Disc springs pull a tool clamp's drawbar backwards. Your nut takes their force, and a ring-shaped piston pushes on its back to release the tool.

Datum: the rear end of the springs, whose last disc bears on its 70 mm rim. The drawbar's 30 mm stem ends 1 mm behind this point, its edge chamfered by 1 mm. A 3 mm undercut follows, then 31 mm of M20x1.5 thread. The piston's pushing face waits 17 mm behind the datum and must stay 1 mm clear while the nut turns with the spindle. That face runs from a 37 mm hole out to a 76 mm skirt that surrounds the nut. A 10 mm locking nut, 30 mm across flats, goes on behind yours, inside the hole.

The springs push 22 kN and the piston 33.6 kN at release, 700,000 times. The fitter sets the nut to a master holder and needs 2 mm forward. We make 300 a year.

Two hard-working faces and one thread make this part. It is 42CrMo4, turned and tapped, with the springs' seat induction hardened and ground, since the last disc's rim works against it at every change. The rest is blackened.

The flange is 72 mm across: the 70 mm rim bears fully, and the piston's skirt is cleared by 2 mm a side. Its 16 mm thickness leaves the required 1 mm to the piston and carries the load from the rim in to the thread.

A recess in front, 31 mm wide and 3 mm deep, swallows the stem's end. It leaves the 2 mm for setting, so the nut always bears on the springs and never on the stem.

Behind the flange a 30 mm boss, 6 mm long, fits inside the piston's hole. It brings the thread to 19 mm and has two flats, 27 mm across, by which the fitter holds the setting while tightening the locking nut.

The model, in FreeCAD:

```python
"""Spring nut."""

import math

import FreeCAD as App
import Part
from FreeCAD import Vector

M20F_d = 20


def steps(*lands):
    """A stepped outline from lands (diameter, from z, to z, chamfer in front, chamfer behind), front to rear."""
    return [point for d, z0, z1, c0, c1 in lands for point in ((d, z0, c0), (d, z1, c1))]


def chamfered(outside, inside):
    """The corners (diameter, z) of a turned piece's half section, with its chamfers cut."""
    ring, corners = outside + inside[::-1], []
    for before, (d, z, c), after in zip([ring[-1], *ring], ring, [*ring[1:], ring[0]]):
        for other in (before, after) if c else ():
            part = c / math.hypot((other[0] - d) / 2, other[1] - z)
            corners.append((d + (other[0] - d) * part, z + (other[1] - z) * part))
        if not c and (d, z) not in corners:
            corners.append((d, z))
    return corners


def half_section(outside, inside):
    points = [Vector(d / 2, 0, z) for d, z in chamfered(outside, inside)]
    return Part.Face(Part.makePolygon(points + points[:1]))


disc_d = 70
disc_bore = 30.5
stem_d = disc_bore - 0.5
nut_recess_l = 3
nut_flange_t = 16
nut_boss_d = 30
nut_boss_l = 6
nut_flats = 27
nut_l = nut_flange_t + nut_boss_l
spring_nut_outside = steps((disc_d + 2, 0, nut_flange_t, 0.3, 0.5), (nut_boss_d, nut_flange_t, nut_l, 0, 0.8))
spring_nut_inside = steps((stem_d + 1, 0, nut_recess_l, 0.5, 1), (M20F_d, nut_recess_l, nut_l, 0.3, 0.3))
nut_flats_l = nut_boss_l - 0.5

nut = half_section(spring_nut_outside, spring_nut_inside).revolve(Vector(0, 0, 0), Vector(0, 0, 1), 360)
for y in (nut_flats / 2, -nut_flats / 2 - nut_boss_d):
    corner = Vector(-nut_boss_d / 2, y, nut_l - nut_flats_l)
    nut = nut.cut(Part.makeBox(nut_boss_d, nut_boss_d, nut_flats_l, corner))

result = nut
Part.show(result)
```
